The chassis of an outdoor wall keypad holds every other piece and keeps rain round the keys from the electronics. Datum: centre of the face's front; y up, depth backwards, mm.
- Faceplate: 103×120 outside, 0.6 thick, skirt to depth 5.7; 1 mm adhesive seal behind it
- Frame clamps: push forward on the border at depth 13.2; 150 N on the face
- Key guide, centred at y −6.75: 62.4×66.4, seat at depth 2.4, edge 1.1 thick, 2.2 holes at x ±28.7, y −26.75 and 17.25; sleeves 52.4 wide
- Four clips, y ±32.7: feet 5.3×0.4, 2.2 holes at x ±39, ±43; legs at ±50.3 flex inwards
- Windows (±19, 34): shoulders 13×7.4×1, pipes 8.1×2.8
- Mat bead round the keys: 63×70 loop, y −6.75, land at depth 8.4
- Board front: depth 11; 2.5 screws (0, 33.75), (0, −47.25), (±38, 18), (±38, −31.5); 2.3 locating holes (35.5, 5.25), (−35.5, −18.75)
- Cover: 95.4×111, forward to depth 6.9
- 20,000 yearly

One moulding in polycarbonate can carry all these seats, and silver paint suits its visible side. It is a tray with 2 mm walls and 1° of draft. Its rim grows to the full 103 × 120 mm, so the clamps meet a solid shoulder.

The mat needs an unbroken land. A wall 2.2 mm thick at its root therefore runs right round the key well and ends at depth 8.4 mm. At the front the well narrows between two ledges 5 mm wide, on which the guide seats. Four 2 mm pegs there are heat-staked over its edges.

Each clip gets one staked peg and one plain peg that stops it turning. A slot in the side wall, widening towards the back, lets its leg flex and opens along the mould's pull.

Six bosses, 5.3 mm across with 2.15 mm pilot holes, set the board's depth and so the squeeze on the bead. Four slimmer rests carry the board's corners, and two pins locate mat and board.

The part in FreeCAD (millimetres):

```python
"""Carrier."""

import FreeCAD as App
import Part
from FreeCAD import Vector
from math import radians, tan

DRAFT, FINE_DRAFT, SHUT_DRAFT, ROOT_R = 1, 0.5, 3, 0.5
WIDTH, HEIGHT, CORNER_R = 103, 120, 3
SHEET = 0.6
COLUMNS, ROWS, PITCH_X, PITCH_Y, TOP_ROW = 3, 4, 19, 16.5, 18
OPENING = 14.8
WINDOW_W, WINDOW_H, WINDOW_R, WINDOW_Y = 8.5, 3.2, 0.8, 34
FIELD_Y = TOP_ROW - (ROWS - 1) * PITCH_Y / 2
WINDOWS = [(PITCH_X, WINDOW_Y), (-PITCH_X, WINDOW_Y)]
PLAY = 0.2
COLLAR = OPENING - 2 * PLAY
SLEEVE_W = (COLUMNS - 1) * PITCH_X + COLLAR
GUIDE_W = 62.4
GUIDE_H = 66.4
GUIDE_R = 2.4
GUIDE_EDGE_T = 1.1
SEAT_Z = 2.4
GUIDE_PEGS = [(x, FIELD_Y + y) for x in (-28.7, 28.7) for y in (-20, 24)]  # uneven, so that the guide fits only with its drains down
SHOULDER_W = 13
SHOULDER_H = 7.4
SHOULDER_T = 1
SEAT_PLAY = 0.4
SEAL_T = 1
CARRIER_INSET, RIM_Z, RIM_T = 0.8, 12, 1.2
WALL = 2
FRONT = SHEET + SEAL_T
FLOOR = FRONT + WALL
CARRIER_W, CARRIER_H = WIDTH - 2 * CARRIER_INSET, HEIGHT - 2 * CARRIER_INSET
SIDE_X = CARRIER_W / 2 - (RIM_Z - FRONT) * tan(radians(DRAFT))
SEAT_W, SEAT_H, THROAT_W, LEDGE_Z = GUIDE_W + 2 * SEAT_PLAY, GUIDE_H + 2 * SEAT_PLAY, SLEEVE_W + 2 * SEAT_PLAY, SEAT_Z + WALL
WELL_W, WELL_H, WELL_R, WELL_WALL = 60.8, 67.8, 2.4, 2.2
NOTCH_W, NOTCH_Z, NOTCH_R, SLOT_W = 8.3, 7.4, 0.9, 5.7
FLAT_W, FLAT_DEEP, FLAT_END = 15, 0.2, 11.5
VENT_W, VENT_DEEP, VENT_PITCH, VENT_END = 1.3, 0.5, 7, 9
CLIP_T = 0.4
CLIP_Y = 32.7
PEG_D = 2
PEG_XS = (39, 43)
STAKE_D = 3.4
STAKE_T = 0.4
BOARD_T = 1.6
BOARD_Z = 11
BOARD_BACK = BOARD_Z + BOARD_T
MAT_T = 1.5
BEAD_HIGH = 1.5
SQUEEZE = 0.4
MAT_Z = BOARD_Z - MAT_T
LAND_Z = MAT_Z - BEAD_HIGH + SQUEEZE
PIN_D = 2.1
REST_D = 3
PINS = [(side * 35.5, FIELD_Y + side * 12) for side in (1, -1)]
RESTS = [(x, y) for x in (-38, 38) for y in (-48, 48)]
BOSS_D = 5.3
PILOT_D = 2.15
PILOT_FLOOR = 1.4
BOARD_SCREWS = [(0, FIELD_Y + y) for y in (-40.5, 40.5)]
COVER_SCREWS = [(x, y) for x in (-38, 38) for y in (TOP_ROW, 2 * FIELD_Y - TOP_ROW)]


def rectangle(width, height, z):
    """A rectangular wire at this depth, centred on the Z axis."""
    x, y = width / 2, height / 2
    return Part.makePolygon([Vector(-x, -y, z), Vector(x, -y, z), Vector(x, y, z),
                             Vector(-x, y, z), Vector(-x, -y, z)])


def outline(width, height, radius, x, y, z):
    """A rectangular wire with rounded corners, centred on this point."""
    arcs = []
    for i, (sx, sy) in enumerate([(1, 1), (-1, 1), (-1, -1), (1, -1)]):
        centre = Vector(x + sx * (width / 2 - radius), y + sy * (height / 2 - radius), z)
        arcs.append(Part.makeCircle(radius, centre, Vector(0, 0, 1), 90 * i, 90 * (i + 1)))
    edges = []
    for arc, following in zip(arcs, arcs[1:] + arcs[:1]):
        start = arc.valueAt(arc.LastParameter)
        end = following.valueAt(following.FirstParameter)
        edges += [arc, Part.makeLine(start, end)]
    return Part.Wire(edges)


def rounded(width, height, radius, start, end, taper=0, x=0, y=0):
    """A block with rounded corners between two depths, narrowing from start to end by the taper."""
    base = outline(width, height, radius, x, y, start)
    if not taper:
        return Part.Face(base).extrude(Vector(0, 0, end - start))
    inset = abs(end - start) * tan(radians(taper))
    tip = outline(width - 2 * inset, height - 2 * inset, radius - inset, x, y, end)
    return Part.makeLoft([base, tip], True, True)


def edges_at(shape, z):
    """The edges of the shape that lie at this depth."""
    return [e for e in shape.Edges if all(abs(v.Z - z) < 0.01 for v in e.Vertexes)]


def at_clips(shape, x):
    """Four copies of the shape at the clips' heights, this far out to either side."""
    return [shape.translated(Vector(sx * x, sy * CLIP_Y, 0)) for sx in (-1, 1) for sy in (-1, 1)]


def make_notch():
    """The room for one clip in the carrier's side wall: a slot that widens to a relief notch."""
    lean, back = tan(radians(SHUT_DRAFT)), RIM_Z + RIM_T
    half = [(SLOT_W / 2, FRONT), (SLOT_W / 2 + lean * (NOTCH_Z - FRONT), NOTCH_Z),
            (NOTCH_W / 2, NOTCH_Z), (NOTCH_W / 2 + lean * (back - NOTCH_Z), back)]
    points = half + [(-y, z) for y, z in reversed(half)] + half[:1]
    profile = Part.makePolygon([Vector(-WALL, y, z) for y, z in points])
    notch = Part.Face(profile).extrude(Vector(2 * WALL, 0, 0))
    corners = [e for e in notch.Edges
               if all(abs(abs(v.Y) - NOTCH_W / 2) < 0.01 for v in e.Vertexes)]
    return notch.makeFillet(NOTCH_R, corners)


def make_peg(grip, staked):
    """A peg that stands forward through a piece of this thickness, with or without its staked head"""
    length = grip if staked else grip + STAKE_T * (STAKE_D / PEG_D) ** 2
    peg = Part.makeCylinder(PEG_D / 2, length, Vector(0, 0, -length))
    if staked:
        peg = peg.fuse(Part.makeCylinder(STAKE_D / 2, STAKE_T, Vector(0, 0, -grip - STAKE_T)))
    return peg


staked = True

# Tray with a beaded rim
rim = rounded(WIDTH, HEIGHT, CORNER_R, RIM_Z, RIM_Z + RIM_T)
carrier = rim.makeFillet(RIM_T / 3, edges_at(rim, RIM_Z) + edges_at(rim, RIM_Z + RIM_T))
carrier = carrier.fuse(
    rounded(CARRIER_W, CARRIER_H, CORNER_R - CARRIER_INSET, RIM_Z, FRONT, DRAFT)
)
cavity = rounded(CARRIER_W - 2 * WALL, CARRIER_H - 2 * WALL, WALL / 2, RIM_Z + RIM_T, FLOOR, DRAFT)
carrier = carrier.cut(cavity.makeFillet(ROOT_R, edges_at(cavity, FLOOR)))

# Screw bosses, rests for the board's corners, and pins that locate mat and board
for points, diameter, back in (
    (BOARD_SCREWS + COVER_SCREWS, BOSS_D, BOARD_Z),
    (RESTS, REST_D, BOARD_Z),
    (PINS, PIN_D, BOARD_BACK),
):
    height = back - FLOOR
    tip_r = diameter / 2 - height * tan(radians(FINE_DRAFT))
    carrier = carrier.fuse(
        [Part.makeCone(diameter / 2, tip_r, height, Vector(x, y, FLOOR)) for x, y in points]
    )

# Well for the keys, open only to the front; its unbroken wall ends in the land that the mat seals on
well_w, well_h = WELL_W + 2 * WELL_WALL, WELL_H + 2 * WELL_WALL
carrier = carrier.fuse(
    rounded(well_w, well_h, WELL_R + WELL_WALL, FLOOR, LAND_Z, DRAFT, y=FIELD_Y)
)
foot = [
    e for e in edges_at(carrier, FLOOR)
    if all(abs(v.X) < well_w / 2 + 0.1 and abs(v.Y - FIELD_Y) < well_h / 2 + 0.1 for v in e.Vertexes)
]
carrier = carrier.makeFillet(ROOT_R, foot)

# The well narrows to a throat between two ledges, on whose fronts the key guide seats
carrier = carrier.cut(rounded(WELL_W, WELL_H, WELL_R, LAND_Z, LEDGE_Z, FINE_DRAFT, y=FIELD_Y))
for width, front, back in ((SEAT_W, FRONT, SEAT_Z), (THROAT_W, SEAT_Z, LEDGE_Z)):
    carrier = carrier.cut(rounded(width, SEAT_H, GUIDE_R, front, back, y=FIELD_Y))

# Pilot holes for the screws
pilot_deep = BOARD_Z - FRONT - PILOT_FLOOR
pilot_tip_r = PILOT_D / 2 - pilot_deep * tan(radians(FINE_DRAFT))
carrier = carrier.cut([
    Part.makeCone(pilot_tip_r, PILOT_D / 2, pilot_deep, Vector(x, y, BOARD_Z - pilot_deep))
    for x, y in BOARD_SCREWS + COVER_SCREWS
])

# Flats and notches at the clips, and two vent grooves under each side of the skirt
inset = (FLAT_END - FRONT) * tan(radians(DRAFT))
flat = Part.makeLoft(
    [rectangle(WALL, FLAT_W, FRONT), rectangle(WALL - 2 * inset, FLAT_W - 2 * inset, FLAT_END)],
    True, True,
)
carrier = carrier.cut(at_clips(flat, SIDE_X - FLAT_DEEP + WALL / 2))
carrier = carrier.cut(at_clips(make_notch(), SIDE_X - PLAY))
for side in (1, -1):
    x = side * (SIDE_X - VENT_DEEP)
    for y in (-VENT_PITCH / 2, VENT_PITCH / 2):
        left, right, shoulder = y - VENT_W / 2, y + VENT_W / 2, VENT_END - VENT_W / 2
        end = Part.Arc(Vector(x, right, shoulder), Vector(x, y, VENT_END), Vector(x, left, shoulder))
        sides = Part.makePolygon([Vector(x, left, shoulder), Vector(x, left, 0),
                                  Vector(x, right, 0), Vector(x, right, shoulder)])
        groove = Part.Face(Part.Wire([end.toShape()] + sides.Edges))
        carrier = carrier.cut(groove.extrude(Vector(side * WALL, 0, 0)))

# Seats for the windows
for x, y in WINDOWS:
    carrier = carrier.cut(
        rounded(SHOULDER_W + 2 * SEAT_PLAY, SHOULDER_H + 2 * SEAT_PLAY, WINDOW_R,
                FRONT, FRONT + SHOULDER_T, x=x, y=y)
    )
    carrier = carrier.cut(
        rounded(WINDOW_W + 2 * PLAY, WINDOW_H + 2 * PLAY, WINDOW_R,
                FRONT, FRONT + WALL, x=x, y=y)
    )

# Pegs, heat-staked over the clips' feet and the key guide's edges; a plain one keeps each clip from turning
clip_peg = make_peg(CLIP_T, staked).translated(Vector(0, 0, FRONT))
carrier = carrier.fuse(at_clips(clip_peg, PEG_XS[0]))
plain_peg = Part.makeCylinder(PEG_D / 2, CLIP_T + STAKE_T, Vector(0, 0, FRONT - CLIP_T - STAKE_T))
carrier = carrier.fuse(at_clips(plain_peg, PEG_XS[1]))
guide_peg = make_peg(GUIDE_EDGE_T, staked)
carrier = carrier.fuse([guide_peg.translated(Vector(x, y, SEAT_Z)) for x, y in GUIDE_PEGS])

result = carrier.removeSplitter()
Part.show(result)
```
